A servo's case forms the moving link of a robot leg, and this part joins its outer end to the shin. Put the datum on the link's inner axis: x outward along the link, y left, z up, with the shin's middle plane at y = 0.

The case is 12.2 mm high, centred on z = 0, and ends at x = 16.7. Its outer ear has its inner face at y = -5 and is 2.5 mm thick, with a 2.3 mm hole at x = 19.2. The shin's pivot is at x = 27.5: a lug 2.9 mm thick, 4 mm in radius, with a 5 mm bore, which must turn freely on a plain sleeve 4.76 mm across and 6.35 mm long with a No. 4 screw (2.84 mm) through it. The shin loads the pivot with up to 8 N along the link and 2 N upward, and also twists it sideways. Make it for 180 a year.

One ear screw can't hold the shin's twist, so two arms reach back over the case from x = 16.8 to 9. They are 2 mm thick and have 0.1 mm of play on the case. The ear screw, a 2.2 mm tapping screw in a 1.8 mm pilot, then mostly keeps the fork from sliding off.

The slot is 3.3 mm wide for the 2.9 mm lug. The sleeve passes through the left cheek, drilled to 4.9 mm, and is clamped against the right one, drilled to 2.9 mm. Slot and left cheek add up to 6 mm, so the 6.35 mm sleeve stands 0.35 mm proud and the screw can't pinch the lug.

It is printed in PLA on the tips of its arms, with support between them, so the load pulls across the layers. It is therefore printed solid. If the right cheek takes all 8 N, pull and bending at its hole come to about 3 MPa, before the shin's sideways twist is added.

The part in FreeCAD (millimetres):

```python
"""Servo fork. Holds the lift servo's outer end and carries the shin. Its arms lie on the case and take the shin's moment off the ear screw. Origin on the lift axis, x along the link."""

import FreeCAD as App
import Part
from FreeCAD import Vector

LOWER_LINK = 27.5
CASE_L, CASE_W = 22.8, 12.2
CASE_END = 6.1  # output axis to the near end
CASE_MID = CASE_END - CASE_L / 2
CASE_FAR = CASE_END - CASE_L
EAR_PITCH = 27.8
EAR_FAR = CASE_MID - EAR_PITCH / 2
FITTED_HOLE = 2.9  # drilled; places the screw of a pivot
SLEEVE_PASS = 4.9  # drilled in the cheek through which a sleeve is pushed; it doesn't turn there
TAP_PILOT = 1.8
TAP_DEPTH = 8
LEAD_IN, EDGE_BREAK = 0.5, 0.3
PUSH_FIT = 0.1  # each side, where a print is placed by what it is pushed over
SERVO_SIDE = 5  # lift servo's ears right of the leg's middle
LUG_T = 2.9
SLOT_W, CHEEK_T = LUG_T + 0.4, 2.7
CUP_HALF = 8.2  # half height of what holds a servo
CUP_SEAT = CASE_W / 2 + PUSH_FIT
FORK_TIP, FORK_SHOULDER, FORK_NECK, FORK_SLOT, FORK_EYE_R = 9, 21, 24.5, 23, 4
LINK_HALF = SLOT_W / 2 + CHEEK_T
TO_LEFT = Vector(0, 1, 0)


def mirrored(points):
    """A whole outline from its upper half."""
    return [*points, *[(x, -y) for x, y in reversed(points) if y]]


def slot_mouths(part, floors):
    """The free edges of the faces between which a lug runs; the slots' floors lie at these x."""
    edges = [edge for edge in part.Edges if abs(abs(edge.CenterOfMass.y) - SLOT_W / 2) < 0.001]
    return [edge for edge in edges if all(abs(edge.CenterOfMass.x - x) > 0.01 for x in floors)]


outline = mirrored([(LOWER_LINK, FORK_EYE_R), (FORK_NECK, FORK_EYE_R), (FORK_SHOULDER, CUP_HALF), (FORK_TIP, CUP_HALF), (FORK_TIP, CUP_SEAT + EDGE_BREAK), (FORK_TIP + 2 * EDGE_BREAK, CUP_SEAT), (PUSH_FIT - CASE_FAR, CUP_SEAT)])
points = [Vector(x, -SERVO_SIDE, z) for x, z in outline]
eye = Part.Arc(points[-1], Vector(LOWER_LINK + FORK_EYE_R, -SERVO_SIDE, 0), points[0])
profile = Part.Face(Part.Wire(Part.makePolygon(points).Edges + [eye.toShape()]))
fork = profile.extrude(TO_LEFT * (SERVO_SIDE + LINK_HALF))

fork = fork.cut(Part.makeBox(LOWER_LINK, SLOT_W, 2 * CUP_HALF, Vector(FORK_SLOT, -SLOT_W / 2, -CUP_HALF)))
fork = fork.makeChamfer(LEAD_IN, slot_mouths(fork, [FORK_SLOT]))

pivot_hole = Part.makeCylinder(FITTED_HOLE / 2, SERVO_SIDE + LINK_HALF, Vector(LOWER_LINK, -SERVO_SIDE, 0), TO_LEFT)
sleeve_hole = Part.makeCylinder(SLEEVE_PASS / 2, CHEEK_T, Vector(LOWER_LINK, LINK_HALF, 0), -TO_LEFT)
countersink = Part.makeCone(SLEEVE_PASS / 2 + EDGE_BREAK, SLEEVE_PASS / 2, EDGE_BREAK, Vector(LOWER_LINK, LINK_HALF, 0), -TO_LEFT)
ear_hole = Part.makeCylinder(TAP_PILOT / 2, TAP_DEPTH, Vector(-EAR_FAR, -SERVO_SIDE, 0), TO_LEFT)
for hole in (pivot_hole, sleeve_hole, countersink, ear_hole):
    fork = fork.cut(hole)

result = fork.removeSplitter()
Part.show(result)
```
